On a water cannon, a hollow trunnion carries the water sideways out of a fixed head, and this part joins its end to a swinging pipe. Measured outward from the end of the swivel bearing (80 mm bore; only its inner ring, up to 88 mm, may be touched), the trunnion is 75.9 mm in diameter and ends at 36 mm. It has an O-ring at 30 mm and four holes, 5.5 mm wide and 3.5 deep, evenly from 45° at 20 mm. The pipe's flange (110 mm outside, 62 mm bore) starts at 58 mm behind a 2 mm gasket. It has four 9 mm holes (70, 140, 220, 290°) and two reamed 10 mm holes (105, 255°) on a 93 mm circle. In the reamed holes go dowels 24 mm long, flush with the flange's outer face, each screwed in by an M6 stud 10 mm long. A stop segment of 58 mm inner radius is welded on between 6 and 16 mm. It may bring 1,440 N m, and water pushes outward with 3.6 kN. Need: 20 a year.

The collar is a cap 56 mm long. It slips over the trunnion with a 76 mm bore and narrows to the pipe's 62 mm beyond the trunnion's end. An 88 mm nose touches only the bearing's inner ring. The rim is 116 mm for the stop segment, then 110 mm to match the flange.

Four M8 dog-point screws enter the trunnion's holes. They set the angle and share the water's push, 0.9 kN each. The bore is relieved to 78.2 mm there, so the O-ring passes the screw holes without being cut, and 20° lead-ins guide it.

Two dowels, 89.8 mm apart, carry the stop's torque: 1,440 / 0.0898 = 16.0 kN each. Seats 10 mm wide and 12 deep keep the mean pressure to 134 MPa. It is higher at their mouths, because the flange pushes from beyond the gasket, so a hit on the stop may bed them in. Four M8 screws squeeze the gasket.

It is turned from 304, which stands the water and welds to the segment. Dowel seats and threads follow on the mill.

The model, in CadQuery:

```python
"""Stop collar. Z points outward along the trunnion from the middle of the head; the bearing's end, from which the brief measures, is at Z = 60."""

import math
import cadquery as cq

PITCH = {6: 1, 8: 1.25}
GASKET_T = 2
WHEEL_B = 28
INNER_LAND = 88
LEAD_IN = (2.2, 3)
HEAD_HALF = 60
TRUNNION_BORE = 62
TRUNNION_HALF = 96
COLLAR_D = 116
COLLAR_RIM = 110
COLLAR_END = 116
TILT_WHEEL_W = 80
WHEEL_LIP = 3
TRUNNION_END = 76
DOG_SCREW_ANGLES = (45, 135, 225, 315)
HORN_FLANGE_T = 10
HORN_PCD = 93
HORN_BOLT_ANGLES = (70, 140, 220, 290)
HORN_DOWEL_ANGLES = (105, 255)
HORN_DOWEL = (10, 24)
DOWEL_STUD = (6, 10)
HORN_W = COLLAR_END + GASKET_T + HORN_FLANGE_T  # outer face of the pipe's flange, which goes on with 2 to spare before the gasket is slid in
EDGE = 0.5


def polar(d, angles):
    """Points on a circle, at the angles listed."""
    return [(d / 2 * math.cos(math.radians(a)), d / 2 * math.sin(math.radians(a))) for a in angles]


HORN_POINTS, HORN_DOWELS = polar(HORN_PCD, HORN_BOLT_ANGLES), polar(HORN_PCD, HORN_DOWEL_ANGLES)
DOWEL_FLOOR = HORN_W - HORN_DOWEL[1]

(wider, long), relief = LEAD_IN, (TILT_WHEEL_W - 4.5, TILT_WHEEL_W + 4.5)
mouth = TRUNNION_END + wider
wheel = (TILT_WHEEL_W - WHEEL_B / 2, TILT_WHEEL_W + WHEEL_B / 2 - WHEEL_LIP)
shoulder = TRUNNION_HALF + 0.5

# Half section, square edges chamfered
section = [
    (mouth / 2, HEAD_HALF),
    (INNER_LAND / 2 - EDGE, HEAD_HALF),
    (INNER_LAND / 2, HEAD_HALF + EDGE),
    (INNER_LAND / 2, wheel[0]),
    (COLLAR_D / 2 - EDGE, wheel[0]),
    (COLLAR_D / 2, wheel[0] + EDGE),
    (COLLAR_D / 2, wheel[1] - EDGE),
    (COLLAR_D / 2 - EDGE, wheel[1]),
    (COLLAR_RIM / 2, wheel[1]),
    (COLLAR_RIM / 2, COLLAR_END - EDGE),
    (COLLAR_RIM / 2 - EDGE, COLLAR_END),
    (TRUNNION_BORE / 2 + EDGE, COLLAR_END),
    (TRUNNION_BORE / 2, COLLAR_END - EDGE),
    (TRUNNION_BORE / 2, shoulder + EDGE),
    (TRUNNION_BORE / 2 + EDGE, shoulder),
    (TRUNNION_END / 2, shoulder),
    (TRUNNION_END / 2, relief[1] + long),
    (mouth / 2, relief[1]),
    (mouth / 2, relief[0]),
    (TRUNNION_END / 2, relief[0]),
    (TRUNNION_END / 2, HEAD_HALF + long),
]
ring = cq.Workplane("XZ").polyline(section).close().revolve(360, (0, 0, 0), (0, 1, 0))

# Holes in the outer face; threads stand at their major diameter, and blind ones are drilled three pitches deeper
seat = COLLAR_END - DOWEL_FLOOR
stud = DOWEL_STUD[1] + 2
ring = (
    ring.copyWorkplane(cq.Workplane("XY", origin=(0, 0, COLLAR_END)))
    .pushPoints(HORN_DOWELS).hole(HORN_DOWEL[0], seat)
    .pushPoints(HORN_DOWELS).hole(DOWEL_STUD[0], seat + stud)
    .pushPoints(HORN_DOWELS).hole(DOWEL_STUD[0] - PITCH[6], seat + stud + 3 * PITCH[6])
    .pushPoints(HORN_POINTS).hole(8, 15)
    .pushPoints(HORN_POINTS).hole(8 - PITCH[8], 15 + 3 * PITCH[8])
)

# Dog screws, tapped through the wall
dog_screw = cq.Workplane("YZ", origin=(TRUNNION_END / 2 - 1, 0, TILT_WHEEL_W)).circle(8 / 2).extrude((COLLAR_D - TRUNNION_END) / 2 + 3)
for angle in DOG_SCREW_ANGLES:
    ring = ring.cut(dog_screw.rotate((0, 0, 0), (0, 0, 1), angle))

result = ring
```
